Upper and lower body shells of a drone meet at a seam 11 mm above its deck. At five places something must stand on the deck and give both shells a screw point.

Measure from the deck's upper face and from the inside face of the shell. The shells have M3 clearance holes one above the other, 5.5 and 16.5 mm above the deck. The deck has two M3 clearance holes 9 mm in from the shell's face, 14 mm apart along it and centred on the shell's holes, with screws from below. The shell steps inward 22 mm above the deck. Shells and hatch weigh 2.4 kg; at 3 g, with two points taking it all, each sees 35 N. The shells come off for service. We need 500 a year.

With 35 N to carry, strength doesn't decide this part. What counts is threads that survive repeated service and two square faces. A block of 6061-T6 gives both: sawn from flat bar, then drilled and tapped in a jig. A bent tab would need four pressed-in nuts.

The block is 24 mm along the shell, 14 mm deep and 20 mm high. It stays 2 mm below the shell's step and leaves 2 mm of metal above the upper thread. The two M3 shell threads run right through the depth, so they are easy to tap and clear of chips.

The two deck threads enter from below, 8 mm deep with room for the tap. They lie 7 mm to either side of the shell threads, which leaves 4 mm of metal between the crossing holes. Two screws also keep the block from turning.

The part in OpenSCAD (millimetres):

```openscad
// Shell lug. Stands on the deck, with its face x = 0 against the inside face of the shell.

$fn = 96;

ARM_Z = 484;
BLOCK_H = 60;
PLATE_T = 2;
UPPER_Z = ARM_Z + BLOCK_H / 2;
DECK_Z = UPPER_Z + PLATE_T;
WAIST = 527;
SEAM_SCREW_Z = 5.5;
LUG_W = 24;
LUG_T = 14;
LUG_HIGH = 20;
LUG_THREAD = 8;
LUG_SCREWS = [[-9, -7], [-9, 7]];
LUG_THREADS = [for (s = [-1, 1]) [0, WAIST - DECK_Z + s * SEAM_SCREW_Z]];
PITCH = 0.5;  // M3
eps = 0.01;

// Drills from z = 0 upwards.
module hole(d, depth) {
    translate([0, 0, -eps])
        cylinder(d = d, h = depth + eps);
}

// Blind thread, with room for the tap below it.
module tapped(d, depth) {
    hole(d, depth);
    hole(d - PITCH, depth + 2 * PITCH);
}

module lug() {
    difference() {
        translate([-LUG_T, -LUG_W / 2, 0])
            cube([LUG_T, LUG_W, LUG_HIGH]);

        for (p = LUG_THREADS)
            translate([0, p[0], p[1]])
                rotate([0, -90, 0])
                    hole(3, LUG_T + eps);

        for (p = LUG_SCREWS)
            translate(p)
                tapped(3, LUG_THREAD);
    }
}

lug();
```
